The body of a bottle-top burette joins pump, stopcock and check valves, lets air into the bottle, and carries a swivelling drive head pressed on with 100 N. From the crossing of the vertical pump axis and the stopcock's axis, it takes a 1 in 5 plug, 12 mm across there; a 23 mm glass cylinder from +8.5 mm with O-ring 22 x 2, and an M30 x 1 guard sleeve round it; M12 x 1 valves seated 26 mm to front and rear and at -32.5 mm, the last 2.25 mm forward and with its 5 mm ball caged in the body, the rear one with O-ring 12 x 1.5 in the port's mouth; a 4 mm return tube 12.5 mm rearward; the head's 40 mm foot at +18 mm, whose locking ring grips four places from below at +25.5 mm, within 61 mm; a shroud from below, whose 56.5 mm bead snaps in at +16.6 mm; and at -32.5 mm a collar of 40 mm bore, in which it swivels and brakes. It meets ethanol, dilute acid and alkali at 2.5 bar and steam at 121 °C; 3,000 a year.

ETFE bears the reagents and the steam and can be injection moulded. Milled from bar, each block would start as a cylinder 61 mm across and 60 mm long: 175 cm³ x 1.7 = 300 g of an expensive plastic.

So it is moulded as a cluster of tubes: about 3 mm of wall round the M12 threads, 3.5 mm round the cylinder, and a deck 3 to 4 mm thick. After moulding, the taper and the cylinder's socket are bored, the 2.5 mm passages drilled and the ports tapped. The socket is 0.08 mm under the glass, and a wider gland above takes its O-ring.

Four lugs, 9 mm wide and 2 mm thick, hold the head. Each carries 25 N, or 25 / 18 = 1.4 MPa in shear. A low ring on the deck centres the foot.

The lower lip snaps into the collar. Three lobes stand 0.25 mm beyond the collar's bore and brake the swivel. A 2 mm hole vents the bottle.

The model, in CadQuery:

```python
"""Valve block."""

import cadquery as cq
from math import atan2, degrees, radians, tan

DRAFT = 0.8
LAND = 2.9
TIGHT = 0.08  # interference of press fits in plastics
STAND_FLOOR = 3
BOTTLE_H = 225
RIM = STAND_FLOOR + BOTTLE_H
COCK = RIM + 35  # stopcock and spout; the valve unit's heights count from here
COLLAR_ROOF = 2.5
SWIVEL_R = 20
FOOT = RIM + COLLAR_ROOF - COCK
WAIST, LOBE_R, LOBE_PRESS = FOOT + 9.5, 6, 0.25
PLUG_D = 12
TAPER = 0.2
PLUG_HALF = 15.3
TAPER_FROM = -6
BOSS_R = 9
PASSAGE = 2.5
PORT_FLOOR, PORT_END, PORT_THREAD, VALVE_M, VALVE_PITCH = 8, 26, 15, 12, 1
GLAND_D, GLAND_DEEP, GLAND_LEAD, LEAD_ANGLE = 14.4, 3.2, 1.2, 20  # for O-ring 12 x 1.5
SUCTION_Y, SUCTION_FLOOR, SUCTION_CAGE, SUCTION_THREAD, RETURN_Y, VENT_X, VENT_D = -2.25, -13.5, 2.8, 12, 12.5, 13, 2
CYLINDER_FLOOR = 8.5
SOCKET_R = 15
SOCKET_TOP = 27.5
DECK_UNDER = 15
DECK_TOP = 18
DECK_R = 28.5
DECK_CONE = [(SOCKET_R, DECK_UNDER - 0.8), (DECK_R, DECK_UNDER)]
DECK_SNAP = [(DECK_R, DECK_UNDER + 1.2), (DECK_R - 0.25, DECK_UNDER + 1.35), (DECK_R - 0.25, DECK_UNDER + 1.8)]  # the shroud's bead
PORTS = [*[[(0, s * y, 0) for y in (PORT_END, PORT_THREAD, PORT_FLOOR)] for s in (-1, 1)], [(0, SUCTION_Y, z) for z in (FOOT, FOOT + SUCTION_THREAD, SUCTION_FLOOR)]]  # mouth, thread's end, floor
CYLINDER_D = 23
SOCKET_BORE = CYLINDER_D - TIGHT
SOCKET_GLAND, SOCKET_LEAD = 25.5, 1.6
GLAND_TOP = SOCKET_TOP - SOCKET_LEAD
BALL_GUIDE = 5.4
FLUTE = (7.4, 2.4)
RETURN_TUBE = (4, 0.75, 70, 45)
TUBE_GRIP, TUBE_WEDGE, RETURN_CORED, RETURN_PORT = 12, 0.3, -7, RETURN_Y + 0.5
PASSAGES = [(PASSAGE, (0, -PORT_FLOOR, 0), (0, PORT_FLOOR, 0)), (PASSAGE, (0, 0, CYLINDER_FLOOR), (0, 0, SUCTION_FLOOR + SUCTION_CAGE - 1)),
            (PASSAGE, (0, RETURN_PORT, RETURN_CORED - 5), (0, RETURN_PORT, -4)), (VENT_D, (VENT_X, 0, FOOT), (VENT_X, 0, WAIST + 2))]  # the last lets air into the bottle
LUG_R = 30.5
LUG_W = 9
LUG_T = 2
LUGS = 4
LUG_AT = 45
FOOT_R = 20


def outline(*points):
    """A closed sketch through (u, v)."""
    return cq.Workplane("XZ").polyline(points).close()


def rod(d, start, end, draft=0.0):
    """A round post or bore from start to end, which widens by the draft."""
    start = cq.Vector(start)
    way = cq.Vector(end) - start
    if draft:
        return cq.Solid.makeCone(d / 2, d / 2 + way.Length * tan(radians(draft)), way.Length, start, way)
    return cq.Solid.makeCylinder(d / 2, way.Length, start, way)


def tube_socket(d, floor, mouth):
    """A self-holding taper in which a soft tube's end wedges."""
    return rod(d - TUBE_WEDGE, floor, mouth, 1.1)


machined = True

lip, gland, seat = SWIVEL_R - 0.2, GLAND_TOP - 2.7, FOOT_R + 0.15
body = outline(
    (0, CYLINDER_FLOOR - 3.3), (SOCKET_R, CYLINDER_FLOOR - 2), *DECK_CONE, *DECK_SNAP, (DECK_R, DECK_TOP), (DECK_R, SOCKET_TOP), (DECK_R - 2, SOCKET_TOP), (DECK_R - 2.2, DECK_TOP),
    (SOCKET_R, DECK_TOP), (SOCKET_R, SOCKET_TOP - 0.6), (SOCKET_R - 0.5, SOCKET_TOP), (0, SOCKET_TOP)
).revolve()

# centres the head's foot
body = body.union(
    outline((seat, DECK_TOP), (seat + 1.8, DECK_TOP), (seat + 1.6, DECK_TOP + LAND), (seat + 0.6, DECK_TOP + LAND), (seat, DECK_TOP + 1.9)).revolve()
)

# bayonet lugs
lugs = (
    cq.Workplane("XY", origin=(0, 0, SOCKET_TOP))
    .polarArray(LUG_R, LUG_AT, 360, LUGS)
    .rect(6, LUG_W)
    .extrude(-LUG_T)
    .intersect(cq.Workplane("XY", origin=(0, 0, SOCKET_TOP + 1)).circle(LUG_R).extrude(-LUG_T - 2))
)
body = body.union(lugs)

# snaps under the collar's bead
body = body.union(outline((0, FOOT), (lip - 0.8, FOOT), (lip, FOOT + 1.2), (lip, FOOT + 2.5), (0, FOOT + 3.8)).revolve())

# three lobes spring the collar's sleeve out of round, which brakes the swivel
lobes = (
    cq.Workplane("XY", origin=(0, 0, WAIST - 2))
    .circle(lip)
    .extrude(4)
    .polarArray(SWIVEL_R + LOBE_PRESS - LOBE_R, 0, 360, 3)
    .circle(LOBE_R)
    .extrude(4)
    .intersect(outline((0, WAIST - 2), (lip - 0.2, WAIST - 1), (lip + 0.6, WAIST - 0.1), (lip + 0.6, WAIST + 0.9), (0, WAIST + 2)).revolve())
)
body = body.union(lobes)

for s in (-1, 1):
    body = body.union(rod(2 * BOSS_R - 0.6 + s, (s * PLUG_HALF, 0, 0), (0, 0, 0), 1))
body = (
    body.union(rod(2 * BOSS_R + 0.4, (0, -PORT_END, 0), (0, PORT_END, 0)))
    .union(rod(2 * BOSS_R - 0.6, (0, SUCTION_Y, FOOT), (0, SUCTION_Y, SUCTION_FLOOR + 2)))
    .union(rod(12, (0, SUCTION_Y, FOOT), (0, SUCTION_Y, -2)))
    .union(rod(7.6, (0, RETURN_Y, FOOT), (0, RETURN_Y, -2)))
    .union(cq.Workplane("XY", origin=(0, 0, FOOT)).box(3, RETURN_Y, -2 - FOOT, centered=(True, False, False)))
)

body = body.cut(
    outline(
        (0, CYLINDER_FLOOR), (SOCKET_BORE / 2 - 0.4, CYLINDER_FLOOR), (SOCKET_BORE / 2 - 0.15, gland), (SOCKET_GLAND / 2, gland),
        (SOCKET_GLAND / 2, GLAND_TOP), (SOCKET_GLAND / 2 + SOCKET_LEAD * tan(radians(LEAD_ANGLE)), SOCKET_TOP), (0, SOCKET_TOP)
    ).revolve()
)
body = body.cut(rod(PLUG_D - TAPER * PLUG_HALF - (0 if machined else 0.3), (-PLUG_HALF, 0, 0), (PLUG_HALF, 0, 0), degrees(atan2(TAPER, 2))))  # taper 1 in 5, bored after moulding
body = body.cut(rod(PLUG_D + TAPER * TAPER_FROM + 0.2, (TAPER_FROM, 0, 0), (-PLUG_HALF, 0, 0), DRAFT))
for mouth, _, floor in PORTS:
    body = body.cut(rod(VALVE_M - VALVE_PITCH, floor, mouth))
for deep, lead in ((GLAND_DEEP, 0), (GLAND_LEAD, LEAD_ANGLE)):
    body = body.cut(rod(GLAND_D, (0, PORT_END - deep, 0), (0, PORT_END, 0), lead))
body = body.cut(rod(BALL_GUIDE, (0, SUCTION_Y, SUCTION_FLOOR), (0, SUCTION_Y, SUCTION_FLOOR + SUCTION_CAGE), -DRAFT))

# a flute leads past the suction ball
flute = cq.Workplane("XY", origin=(0, SUCTION_Y, SUCTION_FLOOR)).slot2D(*FLUTE, 90).extrude(SUCTION_CAGE + 2, taper=DRAFT)
body = body.cut(flute)

body = body.cut(tube_socket(RETURN_TUBE[0], (0, RETURN_Y, FOOT + TUBE_GRIP), (0, RETURN_Y, FOOT)))
body = body.cut(rod(PASSAGE, (0, RETURN_PORT, FOOT), (0, RETURN_PORT, RETURN_CORED)))
if machined:
    body = body.cut(rod(SOCKET_BORE, (0, 0, CYLINDER_FLOOR), (0, 0, SOCKET_TOP)))
    for mouth, end, _ in PORTS:
        body = body.cut(rod(VALVE_M, mouth, end))
    for hole in PASSAGES:
        body = body.cut(rod(*hole))

result = body
```
